- Purpose: hold a magnetic encoder disc on the end of a robot joint's centre tube, so that the joint's angle can be read. It must come off for service and go back to the same height.
- Datum: the top of the sensor plate, which stands still.
- Tube: Ø17.98 mm outside, 15.75 mm bore, ending 5.3 mm above the datum. Wires run out of it and twist as the joint turns.
- Disc: Ø40 mm with a 28 mm bore, 1.5 mm thick, its lower face 3.5 mm above the datum.
- Read head on the plate: 3 mm high, beginning 15.5 mm from the axis.
- A fixed wire guide begins 9 mm above the datum.
- Load: only the disc's own inertia. 9,000 a year.

The disc must sit about 0.5 mm over the read head, so its height cannot depend on the fitter. The bore is Ø18 mm, but narrows to 15.75 mm at the top: this lip lands on the tube's end and sets the height every time.

A press fit would strain the thin tube at each service. One M2 set screw holds the hub instead, since the load is tiny. It sits below the disc in a neck of Ø27 mm, whose 4.5 mm wall gives it thread. The neck stays 2 mm inside the read head and 0.4 mm above the plate.

The disc slides on from below over a Ø27.97 mm seat and is bonded against a Ø31 mm flange. The flange's top is 6.7 mm above the datum, clear of the wire guide. The mouth has a 0.8 mm chamfer, because the wires rub there.

I turn it from 6061, which does not disturb the magnetic disc.

CAD program (CadQuery, mm):

```python
"""Large encoder hub. Its axis is z, and the datum, the top of the sensor plate, lies at z = 22.28."""

import cadquery as cq

BOND = 0.06
BREAK = 0.4
TUBE_BORE = 15.75
TUBE_SEAT = 18
DISC = (40, 28, 1.5)
OUTPUT_DISC_Z = 25.8
PLATE_Z = 20
PLATE_T = 2.28
TUBE_END = 27.6
HUB_WALL = 4.5
HUB_SCREW = (2, 5)
HUB_SCREW_Z = 24.3

low, back, top = PLATE_Z + PLATE_T + 0.4, OUTPUT_DISC_Z + DISC[2], TUBE_END + 1.4
bore_r, tube_r = TUBE_BORE / 2, TUBE_SEAT / 2
neck_r = tube_r + HUB_WALL
seat_r = (DISC[1] - BOND / 2) / 2
rim_r = (DISC[1] + 3) / 2

hub = (
    cq.Workplane("XZ")
    .polyline([
        (tube_r, low + 0.3), (tube_r + 0.3, low),
        (neck_r, low), (neck_r, OUTPUT_DISC_Z),
        (seat_r - 0.2, OUTPUT_DISC_Z), (seat_r, OUTPUT_DISC_Z + 0.2),
        (seat_r, back), (rim_r, back),
        (rim_r, top - BREAK), (rim_r - BREAK, top),
        (bore_r + 0.8, top), (bore_r, top - 0.8),
        (bore_r, TUBE_END), (tube_r, TUBE_END),
    ])
    .close()
    .revolve(360, (0, 0, 0), (0, 1, 0))
)
screw_hole = cq.Workplane("YZ", origin=(0, 0, HUB_SCREW_Z)).circle(HUB_SCREW[0] / 2).extrude(DISC[1])

result = hub.cut(screw_hole)
```
